Please design the fitting that brings nitrogen into our gas flow controller. It stays in the unit's inlet port and gives the customer a male G3/8 thread.

Measured from the port face:
- **Inward:** a parallel female G1/2 thread (20.955 × 1.814 mm) in aluminium, 27 mm deep, with a 21.6 mm chamfered mouth. A clamping ring sits in the same thread from 15.5 mm on and must not be touched. The joint is sealed with PTFE tape on the thread.
- **Outward:** male G3/8 (16.662 × 1.337 mm). The customer's fitting seals on a flat shoulder behind it. Up to 30 mm of length is free.
- Four M4 holes on a 27 mm square round the port must stay usable.

It carries 400 ln/min of dry nitrogen at 5.5 bar absolute and must bear 10 bar gauge. It is used indoors at 0 to 50 °C, and is fitted with a spanner. We build 1,500 units a year with one in each.

A parallel port sealed only by tape needs something to squeeze the tape. The stub is therefore cut as taper R1/2, which wedges the tape as it goes in. It is 11 mm long, so it ends 4.5 mm before the clamping ring. About 5 mm of thread lies past the gauge plane, and the hexagon starts 6.4 mm from the port face, so the taper tightens before the hexagon can touch.

Brass C360 turns quickly, needs no coating in dry nitrogen and does not gall in the aluminium thread. The piece is turned from 22 mm hexagon bar, which just clears the 20.955 mm thread and leaves the M4 holes free.

A 2 mm relief behind the G3/8 thread lets the customer's fitting reach the flat shoulder.

The bore is 11 mm. At 5.5 bar and 20 °C the flow is about 1.3 l/s, so the gas moves at 1.3/0.095 = 14 m/s. The thinnest wall, at that relief, is 1.85 mm; 10 bar stresses it to 1 × 5.5/1.85 = 3 MPa.

The model, in OpenSCAD:

```openscad
// Inlet adapter.

$fn = 96;
eps = 0.01;

PORT_D = 20.955;
STUB = 11;
STUB_RELIEF = [18.4, 2.8];  // diameter, length
TAPER = 1 / 16;  // ISO 7 R1/2: the taper wedges the tape in the parallel port
GAUGE_Z = -1.5;
INLET_L = 21;
INLET_HEX = 22;
INLET_HEX_Z = [6.4, 11.4];
INLET_BORE = 11;
NIPPLE_D = 16.662;
NIPPLE_RELIEF = [14.7, 2];  // diameter, length

// A turned piece, given as [diameter, z] corners.
module turned(points) {
    rotate_extrude()
        polygon([for (p = points) [p[0] / 2, p[1]]]);
}

// Spanner flats with their corners skimmed, and chamfered at 30 degrees.
module hexagon(flats, z0, z1) {
    face = flats - 0.2;
    crest = round(1.12 * flats * 10) / 10;
    drop = (crest - face) / 2 * tan(30);
    intersection() {
        translate([0, 0, z0 - eps])
            cylinder(r = flats / sqrt(3), h = z1 - z0 + 2 * eps, $fn = 6);
        turned([[0, z0], [face, z0], [crest, z0 + drop],
                [crest, z1 - drop], [face, z1], [0, z1]]);
    }
}

function on_taper(z) = [PORT_D + (z - GAUGE_Z) * TAPER, z];

// The R1/2 male end and hexagon. Past the gauge plane lie 5 mm or more of thread, with flat crests.
module port_stub(flats, hex_z) {
    neck = STUB_RELIEF[0];
    relief = STUB_RELIEF[1];
    turned([[0, -STUB], [neck - 0.4, -STUB], on_taper(1.3 - STUB), on_taper(GAUGE_Z),
            [PORT_D, hex_z[0] - relief], [neck, hex_z[0] - relief],
            [neck, hex_z[0] + eps], [0, hex_z[0] + eps]]);
    hexagon(flats, hex_z[0], hex_z[1]);
}

module nipple() {
    neck = NIPPLE_RELIEF[0];
    relief = NIPPLE_RELIEF[1];
    shoulder = INLET_HEX_Z[1];
    turned([[0, shoulder - eps], [neck, shoulder - eps], [neck, shoulder + relief],
            [NIPPLE_D, shoulder + relief], [NIPPLE_D, INLET_L - 1],
            [neck, INLET_L], [0, INLET_L]]);
}

difference() {
    union() {
        port_stub(INLET_HEX, INLET_HEX_Z);
        nipple();
    }
    translate([0, 0, -STUB - 1])
        cylinder(d = INLET_BORE, h = STUB + INLET_L + 2);
}
```
